- Shields a robot's elbow motor and its plugs from release-agent spray and metal flash.
- Datum: the motor axis at its mounting face; x forward, y left, z up. The motor runs from y = 0 toward -y.
- Motor: 100 mm square, ending at y = -194. Plugs underneath reach z = -77; leads run up both sides.
- Arm housing: above the motor at z = 68, as far as y = -133. The leads leave its side there at z = 93 and must be covered.
- Fixing pads, M5: on the plane y = -135 at x = ±45, z = 122; on y = 0 at x = -85, z = 30.
- A separate flat plate, 1.5 mm thick, is welded on to close the front, with its outer face at x = 72.
- 400 a year.

A light shield with flat sides suits 1.5 mm DC01, laser-cut and bent; at 400 a year it needs no press tool. The rear side is the main panel. Floor, end and roof fold from it, 142.5 mm deep. The front stays open, so the brake can reach every bend, and the flat plate closes it afterwards. The box is powder coated after that weld.

The side panel is stepped: it passes 2 mm under the housing, then rises beside it to z = 105 to cover the leads. Inside, the floor clears the plugs by 3.5 mm and the end clears the motor by 4.5 mm.

A flange turned up from the roof takes two screws, and a tab at the mouth takes the third. The 6.6 mm holes for M5 screws allow for bending and welding errors.

The part in build123d (millimetres):

```python
"""J3 motor cover.

The axes point as in the brief, but the motor's mounting face lies at y = 45: each y here is the brief's plus 45.
"""

import math
from typing import NamedTuple
from build123d import *

STOCK = 3
LEAD = 0.5  # lead-in chamfers
SHEET, BEND_R = 1.5, 1.5  # covers
PITCH = {3: 0.5, 4: 0.7, 5: 0.8, 6: 1, 8: 1.25, 10: 1.5, 12: 1.75, 16: 2, 20: 2.5}
CLEAR = {3: 3.4, 4: 4.5, 5: 5.5, 6: 6.6, 8: 9, 10: 11, 12: 13.5, 16: 18}
J3_MOTOR_Y = 45
ELBOW_LOW = 68
ELBOW_HALF = 88
J3_COVER_HALF, J3_COVER_LOW, J3_COVER_TOP, J3_COVER_END, J3_COVER_MOUTH = 72, -82, 105, -155, J3_MOTOR_Y - SHEET - BEND_R
J3_COVER_SCREW_X, J3_COVER_SCREW_Z, J3_COVER_TAB = (-45, 45), 122, (-85, 30)


def right(x, y, z):
    return Location((x, y, z), (90, 0, 0))


def front(x, y, z):
    return Location((x, y, z), (0, 90, 0))


def lifted(places, z):
    return [p * Pos(0, 0, z) for p in places]


class Holes(NamedTuple):
    """Holes of one size: "drill", "tap" or "ream". A blind one ends in the drill's point, past its depth."""
    name: str
    places: list
    d: float
    depth: float
    kind: str = "drill"
    through: bool = True
    fine: float = 0

    @property
    def pitch(self):
        return self.fine or PITCH[self.d]

    @property
    def drill(self):
        return round(self.d - self.pitch + 0.01, 1) if self.kind == "tap" else round(self.d - 0.2, 1) if self.kind == "ream" else self.d

    @property
    def drilled(self):
        return self.depth + (2.5 * self.pitch if self.kind == "tap" else 1.5 if self.kind == "ream" else 0)


class Seat(NamedTuple):
    """Round seats with a flat floor. over: the metal above their face; cored: what is open as cast; fit: it centres something."""
    name: str
    places: list
    d: float
    depth: float = 0
    over: float = 0
    cored: float = 0
    lead: float = 0
    fit: bool = False


class Pocket(NamedTuple):
    name: str
    place: Location
    long: float
    wide: float
    corner: float
    depth: float
    over: float = 0


class Flat(NamedTuple):
    """A face that is milled right across."""
    name: str
    place: Location
    long: float
    wide: float
    over: float = STOCK


class Frame(NamedTuple):
    """A square face that is milled round a square land."""
    name: str
    place: Location
    inner: float
    outer: float
    over: float


class Notch(NamedTuple):
    """A slot with a round end at its place, which runs out along x."""
    name: str
    place: Location
    long: float
    wide: float
    depth: float
    over: float = 0


def clearance(name, places, m, depth):
    return Holes(name, places, CLEAR[m], depth)


def turned(points):
    """The solid of a profile (radius, z) about z."""
    with BuildPart() as solid:
        with BuildSketch(Plane.XZ):
            with BuildLine():
                Polyline(*points, close=True)
            make_face()
        revolve(axis=Axis.Z)
    return solid.part


def hole_profile(f):
    r = f.d / 2
    if isinstance(f, Seat):
        mouth = [(r + f.lead, f.over), (r + f.lead, 0), (r, -f.lead)][not f.over:] if f.lead else [(r, f.over)]
        return [(0, f.over), *mouth, (r, -f.depth), (0, -f.depth)]
    mouth = [(r + LEAD, 0), (r, -LEAD)] if f.kind == "ream" else [(r, 0)]
    if f.through:
        return [(0, 0), *mouth, (r, -f.depth), (0, -f.depth)]
    core = [(f.drill / 2, -f.depth), (f.drill / 2, -f.drilled)] if f.kind != "drill" else []
    return [(0, 0), *mouth, (r, -f.depth), *core, (0, -f.drilled - f.drill / 2 * math.tan(math.radians(20)))]


def cutters(f):
    if isinstance(f, (Holes, Seat)):
        cutter = turned(hole_profile(f))
        return [place * cutter for place in f.places]
    with BuildPart() as cutter:
        with BuildSketch(Plane(f.place).offset(f.over)):
            if isinstance(f, Pocket):
                RectangleRounded(f.long, f.wide, f.corner)
            elif isinstance(f, Flat):
                Rectangle(f.long, f.wide)
            elif isinstance(f, Notch):
                with Locations((f.long / 2, 0)):
                    SlotCenterToCenter(f.long, f.wide)
            elif isinstance(f, Frame):
                Rectangle(f.outer, f.outer)
                Rectangle(f.inner, f.inner, mode=Mode.SUBTRACT)
            else:
                Circle(f.outer / 2)
                Circle(f.inner / 2, mode=Mode.SUBTRACT)
        extrude(amount=-f.over - getattr(f, "depth", 0))
    return [cutter.part]


def machine(*features):
    """Cuts faces, seats, pockets and holes from the part that is being built."""
    for f in features:
        add(cutters(f), mode=Mode.SUBTRACT)


class Panel(NamedTuple):
    """A flat of a bent piece: its corners, and the flaps that hang on it."""
    points: list
    flaps: tuple = ()


class Flap(NamedTuple):
    """A bend along a to b, with its panel on the left: that panel's x runs from a to b, its y away from the bend."""
    a: tuple
    b: tuple
    panel: Panel
    angle: float = 90

    @property
    def edge(self):
        return Pos(*self.a) * Rot(0, 0, math.degrees(math.atan2(self.b[1] - self.a[1], self.b[0] - self.a[0])))

    def beyond(self, t, r):
        """Where its panel lies once it is bent."""
        middle = Pos(0, 0, t + r if self.angle > 0 else -r)
        return self.edge * middle * Rot(self.angle, 0, 0) * middle.inverse()


class Blank(NamedTuple):
    """A bent piece: its first panel, the place of that panel's underside, thickness and inside radius."""
    panel: Panel
    place: Location
    t: float = SHEET
    r: float = BEND_R


OUTSIDE_R = SHEET + BEND_R


def square(x0, x1, y0, y1):
    return [(x0, y0), (x1, y0), (x1, y1), (x0, y1)]


def polygon(points):
    return Face(Wire.make_polygon(points))


def wall(a, b, depth, ears=(BEND_R - 0.2,) * 2, flaps=()):
    """A plain side of a box, depth high outside; its ears close the box's corners."""
    return Flap(a, b, Panel(square(-ears[0], math.dist(a, b) + ears[1], 0, depth - OUTSIDE_R), flaps))


def fold(panel, place, t, r):
    """Adds a panel, its bends and its flaps to the part that is being built."""
    extrude(place * polygon(panel.points), amount=t, dir=Plane(place).z_dir)
    for flap in panel.flaps:
        edge = place * flap.edge
        hinge = Axis((edge * Pos(0, 0, t + r if flap.angle > 0 else -r)).position, Plane(edge).x_dir * math.copysign(1, flap.angle))
        revolve(edge * Rot(90, 0, 0) * polygon(square(0, math.dist(flap.a, flap.b), 0, t)), hinge, abs(flap.angle))
        fold(flap.panel, place * flap.beyond(t, r), t, r)


J3_COVER_Y = -ELBOW_HALF - 2
J3_COVER_HOLES = [right(x, J3_COVER_Y, J3_COVER_SCREW_Z) for x in J3_COVER_SCREW_X] + [right(J3_COVER_TAB[0], J3_MOTOR_Y, J3_COVER_TAB[1])]


def j3_cover_side(inset):
    """The cover's outline from the side, as (down, left): it steps up beside the housing."""
    low, high, end, step = -J3_COVER_LOW - inset, -J3_COVER_TOP + inset, J3_COVER_END + inset, J3_COVER_Y - OUTSIDE_R
    return [(low, J3_COVER_MOUTH), (2 - ELBOW_LOW, J3_COVER_MOUTH), (2 - ELBOW_LOW, step), (high, step), (high, end), (low, end)]


def j3_cover_blank():
    mouth, _, _, step, high, low = side = j3_cover_side(OUTSIDE_R)
    depth, ear = 2 * J3_COVER_HALF - SHEET, BEND_R - 0.2
    roof, start = math.dist(high, step), 8
    flange = Flap((roof, depth - OUTSIDE_R), (roof, start), Panel(square(0, depth - OUTSIDE_R - start, 0, J3_COVER_SCREW_Z - J3_COVER_TOP + 10)), -90)
    x, z = J3_COVER_TAB
    tab = Flap((-z - 20, J3_COVER_MOUTH), (20 - z, J3_COVER_MOUTH), Panel(square(0, 40, 0, 8 - x - J3_COVER_HALF)), -90)
    return Blank(Panel(side, (tab, wall(mouth, low, depth, (0, ear)), wall(low, high, depth), wall(high, step, depth, (ear, 0), (flange,)))), front(-J3_COVER_HALF, 0, 0))


with BuildPart() as cover:
    fold(*j3_cover_blank())
    machine(clearance("screw holes", lifted(J3_COVER_HOLES, SHEET), 6, SHEET))

result = cover.part
```
